This door closes an electrical cabinet and carries a touch panel; 20 a year. One person lifts it off without hinges to undo. x runs from the cabinet's middle, to the right seen from outside; depth runs back from the door's outer face; heights are from the floor.

The opening is 1339 wide. The cabinet spans heights 70 to 328. Its rim lies 6 deep, and a foam seal 6 thick, stuck inside the door, is pressed to 4. Two upright 6 mm pins stand on the roof at x ±260, depth 21; their shoulders are at height 338 and the pins rise 8 more. Hooks for two lower pins are welded on separately. Locks with 12 mm necks sit at x -545, 0 and 545, height 260. The panel's body is 176 x 120, centred on x -410, height 195, with M4 threads at 196 x 140. Girder ends lie 18 deep from x ±572 outward, at heights 145 to 345.

The door hangs by its own upper lip, so it needs no hinge. I fold 2 mm DC01 twice, into a shallow tray 1334 wide and 285 high. The 40 mm upper lip rests on the pins' shoulders. The 32 mm lower lip is the grip for lifting, and both lips stiffen the long sheet.

The lip's holes are slots, 6.5 wide and 10.5 long. They let the door hang up to 4 mm forward while the seal is still uncompressed; the three locks then pull it back.

Beyond x ±540 the upper lip is cut back to 15 deep, which leaves 3 mm to the girder ends.

The panel's cut-out is 178 x 122, 1 mm clear all round, with four 4.5 mm holes. Laser cutting makes every opening in one go, and powder coat protects the sheet.

CAD program (CadQuery, mm):

```python
"""Panel door."""

import cadquery as cq

SKIRT_T = 2
DOOR_W, DOOR_Y, DOOR_Z, DOOR_TOP, LOCKS_X, LOCK_Z = 1334, 1623, 55, 340, (-545, 0, 545), 260
DOOR_PINS_X = (-260, 260)
DOOR_PIN_Y = 1602
DOOR_PIN = (6, 8)
PANEL_X, PANEL_Z, PANEL_CUT, PANEL_SCREWS = -410, 195, (178, 122), (196, 140)
CABINET_HALF = 565
CLEAR = {3: 3.4, 4: 4.5, 5: 5.5, 6: 6.6, 8: 9, 10: 11, 12: 13.5, 14: 15.5, 16: 17.5}


def make_panel_door():
    """It hangs by its upper lip and two hooks, and its lower lip is the grip to lift it by. Origin: the middle of its lower front edge."""
    h, pin, d = DOOR_TOP - DOOR_Z, DOOR_Y - DOOR_PIN_Y, DOOR_PIN[0] + 0.5
    t = SKIRT_T
    section = [(40, h), (0, h), (0, 0), (32, 0), (32, t), (t, t), (t, h - t), (40, h - t)]
    p = cq.Workplane("YZ", origin=(-DOOR_W / 2, 0, 0)).polyline(section).close().extrude(DOOR_W)
    p = p.edges("|X and >>Y[1]").fillet(t)  # inside of the bends
    p = p.edges("|X and <Y").fillet(2 * t)  # outside of the bends

    # clear of the girders
    x0, x1 = CABINET_HALF - 25, DOOR_W
    p = (
        p.copyWorkplane(cq.Workplane("XY", origin=(0, 0, h)))
        .pushPoints([(s * (x0 + x1) / 2, 27.5) for s in (-1, 1)])
        .rect(x1 - x0, 25)
        .cutBlind(-t)
        .pushPoints([(x, pin + 2) for x in DOOR_PINS_X])
        .slot2D(4 + d, d, 90)
        .cutBlind(-t)
    )

    return (
        p.copyWorkplane(cq.Workplane("XZ"))
        .pushPoints([(x, LOCK_Z - DOOR_Z) for x in LOCKS_X])
        .circle(12.5 / 2)
        .cutBlind(-t)
        .copyWorkplane(cq.Workplane("XZ", origin=(PANEL_X, 0, PANEL_Z - DOOR_Z)))
        .rect(*PANEL_CUT)
        .cutBlind(-t)
        .rarray(*PANEL_SCREWS, 2, 2)
        .circle(CLEAR[4] / 2)
        .cutBlind(-t)
    )


result = make_panel_door()
```
